Each folding propeller blade of a small drone needs a pivot that also keeps it on the motor. There are eight in a drone, 800,000 a year.

Heights are from the top face of the motor's cap. The blade's boss stands on that face, 6.05 mm high, with a 3.6 mm bore. Above it is a well 4.9 mm across, whose rim ends at 7.3 mm; nothing may stand out of the well. The cap is 2.4 mm thick and has a through thread, M2 × 0.4. The motor's fixed windings start about 0.4 mm below the cap.

The blade must swing freely by its own spin. At 8,600 rpm it pulls sideways with 17 N, about 3.6 mm up. Workers drive the pivot by hand from above.

One headed screw does both jobs. Its shoulder, 3.4 mm across and 6.3 mm long, seats hard on the cap, so tightening can't pinch the blade: 0.25 mm of end play always remains. In the 3.6 mm bore it has 0.2 mm of play.

The head is 4.6 mm across, which covers the bore, and 0.9 mm high. It ends at 7.2 mm, just inside the rim.

The thread is 2.4 mm long and ends flush with the cap's underside. Half a millimetre more would touch the windings. The swinging blade and the motor's shaking could work so short a thread loose and throw the blade off, so it goes in with thread locker. That is put on the thread only, as on the shoulder it would hold the blade fast.

The blade's pull bends the screw with 17 × 3.6 = 61 N mm. If the thread's 1.5 mm core took all of it, that would be about 180 MPa, which headed C10C bears; the seated shoulder takes part of it.

At 800,000 a year, heading and thread rolling beat turning, as they waste no metal. The cross recess is formed in the same blow as the head.

CAD program (CadQuery, mm):

```python
"""Blade screw."""

import cadquery as cq

PIN_HEAD, PIN_SHOULDER, PIN_THREAD = (4.6, 0.9), (3.4, 6.3), (2, 2.4)  # diameter, length


def cross(long, wide, deep):
    """A cross recess, cut down from the workplane at z = 0."""
    arm = cq.Workplane("XY").rect(long, wide).extrude(-deep)
    return arm.union(cq.Workplane("XY").rect(wide, long).extrude(-deep))


def blade_screw_profile(thread_d):
    (head, head_h), (shoulder, shoulder_h), (_, length) = PIN_HEAD, PIN_SHOULDER, PIN_THREAD
    top = shoulder_h + head_h
    return [(0, -length), (thread_d / 2 - 0.2, -length), (thread_d / 2, 0.2 - length), (thread_d / 2, 0), (shoulder / 2, 0), (shoulder / 2, shoulder_h),
            (head / 2, shoulder_h), (head / 2, top - 0.3), (head / 2 - 0.3, top), (0, top)]


PIN_RECESS = (2.9, 0.7, 1.4)  # cross recess: across, wide, deep

top = PIN_SHOULDER[1] + PIN_HEAD[1]
screw = (
    cq.Workplane("XZ")
    .polyline(blade_screw_profile(PIN_THREAD[0]))
    .close()
    .revolve(360, (0, 0, 0), (0, 1, 0))
    .cut(cross(*PIN_RECESS).translate((0, 0, top)))
)

result = screw
```
